Close the end of a prosthetic knee's axle against dirt, and on one side carry the sensor that reads the knee angle. The cap sits in a flat-bottomed 27.2 mm recess in the frame's ear; its floor is the datum. A 14 mm bore opens in the middle of the floor, and on the sensor's side a groove in the floor, 3.5 mm wide and 1.9 mm deep, leads the sensor's wires from the bore down and out under the cap. Two M2 threads lie 10.4 mm fore and aft of the axis, for screws with heads 3.8 mm wide and 2 mm high. The sensor is a potted disc, 13 mm across and 2.2 mm thick. It must face a magnet whose end lies 1.5 mm inboard of the datum, with a gap of 0.8 mm, and its field must not be disturbed. The outside rubs on trousers. One design serves both sides, 3,000 a year.

A gap of 0.8 mm puts the sensor's inner face 0.7 mm inboard of the datum, so 1.5 mm of its thickness has to sink into the cap. That sets the pocket: 13.5 mm across, for glue round the disc, and 1.5 mm deep. A total thickness of 3.5 mm leaves 2 mm over the sensor.

The cap is turned from 7075 bar, which is not magnetic and leaves the field alone, then black anodised. It is 27 mm across, so the recess centres it within 0.1 mm a side. Two counterbores, 4.1 mm wide and 2.2 mm deep, bury the screw heads and leave 1.3 mm under them. About 1.6 mm of wall stays between counterbore and sensor pocket. The outer edge has a 0.5 mm chamfer, to spare cloth. The blind side uses the same cap with its pocket empty, which saves a second part.

On the sensor's side the cap alone does not keep dirt out: the wires' groove passes under its rim and stays open round them. The groove must be filled there with neutral-cure silicone when the cap is fitted; the cap itself need not change.

CAD program (build123d, mm):

```python
"""Axle cap."""

import math
from collections import namedtuple
from build123d import *

CAP_D, CAP_X, CAP_T, CAP_SCREWS = 27, 32.5, 3.5, 10.4
ENCODER_POCKET = 13.5
ENCODER_T = 2.2
ENCODER_X = 31.8
DOWN = (0, 0, -1)
POINT = 0.5 / math.tan(math.radians(59))  # height of a drill's point, in diameters
REAM_STOCK = 0.2
REAM_SHORT = 0.7
Corner = namedtuple("Corner", "u v radius")


def outline(plane, *points):
    """A closed sketch. A point with a third number is reached by an arc of that radius, a list of points by a spline; a Corner is filleted."""
    with BuildSketch(plane) as sketch:
        with BuildLine():
            here = points[0]
            for step in (*points[1:], points[0]):
                if isinstance(step, list):
                    Spline(here, *step)
                    step = step[-1]
                elif len(step) == 3 and not isinstance(step, Corner):
                    RadiusArc(here, step[:2], step[2])
                elif math.dist(here, step[:2]) > 1e-6:
                    Line(here, step[:2])
                here = step[:2]
        make_face()
        for u, v, radius in (step for step in points if isinstance(step, Corner)):
            fillet(sketch.vertices().sort_by_distance((u, v, 0))[0], radius)
    return sketch.sketch


def half_section(*points):
    """Radius and height of a turned piece."""
    return outline(Plane.XZ, *points)


Bore = namedtuple("Bore", "kind at along d depth pitch lead", defaults=(0, 0))


def drilled(at, along, d, depth):
    return Bore("drill", at, along, d, depth)


def flat_bottomed(at, along, d, depth):
    return Bore("flat", at, along, d, depth)


def pilot(hole):
    """Diameter and full depth of the drill that opens a hole."""
    if hole.kind == "tap":
        core = hole.d - hole.pitch
        return round(core * 20) / 20 if core < 3 else round(core + 0.01, 1), hole.depth + 1.6 * hole.pitch
    return (round(hole.d - (REAM_STOCK if hole.d <= 13 else 0.5), 1), hole.depth + REAM_SHORT) if hole.kind == "ream" else (hole.d, hole.depth)


def sink(holes):
    """Cuts a table of holes into the piece that is being built."""
    for hole in holes:
        d, depth = pilot(hole)
        flat = hole.kind in ("flat", "bore")
        mouth = [(0, 0), (hole.d / 2 + hole.lead, 0), (hole.d / 2, hole.lead)]
        shape = half_section(*mouth, (hole.d / 2, hole.depth), (d / 2, hole.depth), (d / 2, depth), (0, depth + (0 if flat else POINT * d)))
        add(Plane(hole.at, z_dir=hole.along) * Solid.revolve(shape.face(), 360, Axis.Z), mode=Mode.SUBTRACT)


CAP_HOLES = [hole for y in (-CAP_SCREWS, CAP_SCREWS) for hole in (flat_bottomed((0, y, CAP_T), DOWN, 4.1, 2.2), drilled((0, y, CAP_T - 2.2), DOWN, 2.3, CAP_T - 2))]


def axle_cap_section():
    pocket, floor = ENCODER_POCKET / 2, ENCODER_X + ENCODER_T - CAP_X
    return half_section((pocket, 0), (CAP_D / 2, 0), (CAP_D / 2, CAP_T - 0.5), (CAP_D / 2 - 0.5, CAP_T), (0, CAP_T), (0, floor), (pocket, floor))


with BuildPart() as cap:
    revolve(axle_cap_section(), Axis.Z)
    sink(CAP_HOLES)

result = cap.part
```
